A spring-loaded poppet in a brass valve stops hot water from running back into the main. This guide sits below it, steers its rod and carries its spring. Cold drinking water flows down through it.

Heights are from the upper face of the rubber washer under the guide, bore 12 mm:
- Valve chamber: 15 mm bore. The guide must stay put before the washer is fitted.
- Spring: 6 mm outside, 5 mm inside, seated at 5 mm, force up to 2 N.
- Poppet rod: 2.6 mm, reaching down to the washer's face when shut. Above it a 4 mm shank stops on the guide after 3 mm of travel.
- Free waterway: at least 50 mm².
- The rod must never stick.
- 50,000 a year.

A small wheel answers this: a rim to hold, a hub to guide, and open space between. It is moulded in acetal, which slides well and keeps its size in water.

The rim is 15.08 mm across, so it presses into the chamber with 0.08 mm of grip. Its wall is 1.2 mm, which puts the whole rim above the washer's rubber; once fitted, the washer holds it up.

The hub is 6.4 mm across and takes the 6 mm spring on its upper face. Its 2.84 mm hole gives the rod 0.12 mm of play all round, over the full 5 mm of height, so the rod is guided well without binding. The 4 mm shank can't enter the hole and stops on the hub.

Three spokes of 1.2 mm join hub and rim. About 83 mm² stays open between them, and 71 mm² where the washer's bore narrows the way.

The part in FreeCAD (millimetres):

```python
"""Check guide."""

import FreeCAD as App
import Part
from FreeCAD import Vector

CHAMBER_D = 15
CHECK_ROD = 2.6
GUIDE_H = 5
GUIDE_T = 1.2
GUIDE_HUB = 6.4

r = CHAMBER_D / 2 + 0.04

guide = Part.makeCylinder(r, GUIDE_H).cut(Part.makeCylinder(r - GUIDE_T, GUIDE_H))

spoke = Part.makeBox(
    r - GUIDE_T / 2, GUIDE_T, GUIDE_H, Vector(0, -GUIDE_T / 2, 0)
)
spokes = [
    spoke.rotated(Vector(0, 0, 0), Vector(0, 0, 1), angle) for angle in (0, 120, 240)
]

hub = Part.makeCylinder(GUIDE_HUB / 2, GUIDE_H)
bore = Part.makeCylinder(CHECK_ROD / 2 + 0.12, GUIDE_H)
guide = guide.multiFuse(spokes + [hub]).cut(bore)

result = guide.removeSplitter()
Part.show(result)
```
